Two parallel rails under a drone carry its camera and whatever accessories the user clamps on, 450 g in all, through landings of 3 g. Accessories are made for 10 mm round rods; from the rail's middle, rubber grommets with a 9.7 mm bore hold it at ±46 mm, camera clamps 8 mm wide grip it at ±11 mm, and at least 75 mm must stay free beyond each grommet, whose rim ends 4 mm outside its centre. The rails live outdoors, are handled often, and 20,000 are wanted a year.

With 10 mm fixed by the accessories, only wall and length are open. I use drawn tube in aluminium 6063-T6 with a 1 mm wall, sawn to length and anodised against weather and handling.

The worst load is the whole payload on one rail's end: 0.45 x 9.81 x 3 = 13.2 N, acting 91.5 mm from the grommet. The section modulus is 58 mm³, so the stress is 21 MPa, far below yield. A solid rod would weigh nearly three times as much for strength that nothing here uses.

At 275 mm long the rail leaves 87 mm free beyond each grommet's rim. Both ends are chamfered 0.3 mm inside and out. That removes the saw's burr and lets the rail enter the tight grommets without cutting them. There are no cross holes, so clamps can sit anywhere along it.

The part in CadQuery (millimetres):

```python
"""Payload rail, along Z from one end at z = 0; its middle lies at z = 137.5."""

import cadquery as cq

TUBE_WALL = 1
RAIL_D = 10
RAIL_L = 275
RAIL_CHAMFER = 0.3  # breaks the cut edges and leads into clamps and grommets

result = (
    cq.Workplane("XY")
    .circle(RAIL_D / 2)
    .circle(RAIL_D / 2 - TUBE_WALL)
    .extrude(RAIL_L)
    .edges("%CIRCLE")
    .chamfer(RAIL_CHAMFER)
)
```
